A drone's propeller blade, turning anticlockwise, is too thick to mould solid in one go. It needs an inner core, which is then covered with glass-filled nylon in a second mould. Please design that core; we use 120,000 a year.

Origin at the hinge bolt, x toward the tip, y forward. A bronze bush, 14 mm outside and 12 mm long, surrounds the bolt, and the core must hold it. The finished eye is 38 mm across and 12 mm thick. The finished blade, as x: leading edge, trailing edge, thickness, pitch, rise:
- 25: 15, -15, 11 mm, 0°, 0.4
- 135: 30, -62, 9.5 mm, 15°, 6
- 350: 22, -46, 6.5 mm, 11°, 18
- 480: 15, -34, 4.4 mm, 9°, 26

The cover should be 4 mm thick at most over the core's faces, and about 6 mm where it is solid, past the core's edges. The core must stay centred while hot plastic flows past it. In flight the blade pulls on the bush with 4.4 kN.

The core should melt into its cover and shrink with it, so it is the same material: PA6-GF30, injection moulded round the bush.

It takes roughly the middle third of the thickness. At the root it is 3.8 mm, which leaves (11 - 3.8) / 2 = 3.6 mm to cover on each face. It thins to 3.4 mm at x = 135 and 1.7 mm at 380, where it ends, because beyond that the blade, at most 6 mm thick, is thin enough to mould alone. Round the bush it is a disc, 32 mm across and 4.6 mm thick, which leaves 3.7 mm above and below.

It follows the blade's twist, camber and rise. Its width is 24 mm at the root, 54 mm at x = 135 and 24 mm at the end, and outboard it lies toward the leading edge, where the blade is thickest.

Two pips at x = 135 and 350 reach both outer faces of the blade. They touch the second mould's walls, so the flow can't push the core to one side there. Past x = 350 the core hangs free, so it ends soon after. If it ran on to x = 480, 130 mm would be free, and wouldn't stay centred: with nylon of 9500 MPa, about 0.12 N at the end would bend them the (4.4 - 1.2) / 2 = 1.6 mm to the wall. The 30 mm that are free now are over 100 times as stiff. Held at the pip, they need about 20 N to bend the (6 - 1.7) / 2 = 2.2 mm to the wall; if the core also tilts on the pip, it still takes about 5 N.

The part in CadQuery (millimetres):

```python
"""Anticlockwise spar."""

from math import radians, tan
import cadquery as cq

SIDES = (1, -1)  # upper face, lower face
BLADE_BUSH_D = 14
BLADE = [(9, 15, -15, 0, 11, 0), (25, 15, -15, 0, 11, 0.4), (50, 20, -27, 9, 10.5, 1.8), (85, 27, -48, 14, 10, 3.5), (135, 30, -62, 15, 9.5, 6), (220, 28, -58, 14, 8.5, 10.5),
         (350, 22, -46, 11, 6.5, 18), (480, 15, -34, 9, 4.4, 26), (560, 8, -27, 8, 3.2, 32), (599, -6, -21, 7, 2.2, 35)]
AEROFOIL = [(0, 0), (0.03, 0.24), (0.12, 0.44), (0.29, 0.5), (0.58, 0.33), (0.84, 0.15)]
BLADE_NECK = [(0, 0), (0.03, 0.24), (0.12, 0.44), (0.31, 0.5), (0.63, 0.49), (0.87, 0.39), (1, 0.18)]
SPAR = [(0.1, 0.9, 3.8), (0.1, 0.9, 3.8), (0.07, 0.7, 3.8), (0.05, 0.66, 3.6), (0.05, 0.64, 3.4), (0.05, 0.6, 3), (0.08, 0.5, 1.8), (0.18, 0.38, 1.2)]  # chord from, to; thickness
GATE_FLAT = 0.2  # depth of the flat where an eye is gated
SPAR_EYE, SPAR_ROOT, SPAR_PIPS = 32, 4.6, (135, 350)  # the pips centre the spar in the second mould
SPAR_END = 380  # soon after the last pip, as a long free end would bend to the mould's wall


def slope(angle):
    return tan(radians(angle))


def blade_body(layers, ruled=False):
    """A cambered, twisted loft."""
    sections = []
    for (x, lead, trail, pitch, _, rise), (start, end, thick, shape) in zip(BLADE, layers):
        camber, sides = 0.0025 * pitch * (lead - trail), []
        for face in SIDES:
            points = []
            for share, height in shape:
                t = start + share * (end - start)
                y = lead + t * (trail - lead) + 0.2 * face * (share == 1)
                points.append(cq.Vector(x, y, rise + y * slope(pitch) + 4 * camber * t * (1 - t) + face * height * thick))
            sides.append(cq.Edge.makeSpline(points, parameters=[0, 0.07, 0.18, 0.36, 0.62, 0.86, 1]))
        tail = cq.Edge.makeLine(sides[0].endPoint(), sides[1].endPoint())
        sections.append(cq.Wire.assembleEdges([sides[0], tail, sides[1]]))
    return cq.Workplane(obj=cq.Solid.makeLoft(sections, ruled))


whole_blade = blade_body([(0, 1, thick, [*AEROFOIL, (1, 0.45 / thick)] if pitch else BLADE_NECK) for _, _, _, pitch, thick, _ in BLADE])

# The eye, drafted both ways from its middle
eye, half = SPAR_EYE / 2, SPAR_ROOT / 2
rim = eye - half * slope(1)
root = (
    cq.Workplane("XZ")
    .polyline([(0, -half), (-rim, -half), (-eye, 0), (-rim, half), (0, half)])
    .close()
    .revolve(360, (0, 0), (0, 1))
)
bore = cq.Workplane("XY").circle(BLADE_BUSH_D / 2).extrude(half, both=True)

# The gate's flat follows the draft of the eye
depth = half + 1
length, width, spread = 5 + GATE_FLAT, 18, 2 * depth * slope(1)
gate = (
    cq.Workplane("XY", origin=(GATE_FLAT - eye - length / 2, 0, -depth))
    .rect(length + spread, width + spread)
    .workplane(offset=depth)
    .rect(length, width)
    .workplane(offset=depth)
    .rect(length + spread, width + spread)
    .loft(ruled=True)
)

spar = blade_body([(*row, BLADE_NECK) for row in SPAR], ruled=True).union(root).cut(bore).cut(gate)

# the last row of SPAR only sets the taper up to here
spar = spar.cut(cq.Workplane("YZ", origin=(SPAR_END, 0, 0)).rect(300, 300).extrude(200))

rises = {row[0]: row[5] for row in BLADE}
pip = (
    cq.Workplane("XZ")
    .polyline([(0, -8), (1.2, -8), (2, 0), (1.2, 8), (0, 8)])
    .close()
    .revolve(360, (0, 0), (0, 1))
    .rotate((0, 0, 0), (0, 0, 1), 40)
)
for x in SPAR_PIPS:
    spar = spar.union(pip.translate((x, 0, rises[x] + 2)).intersect(whole_blade))

result = spar
```
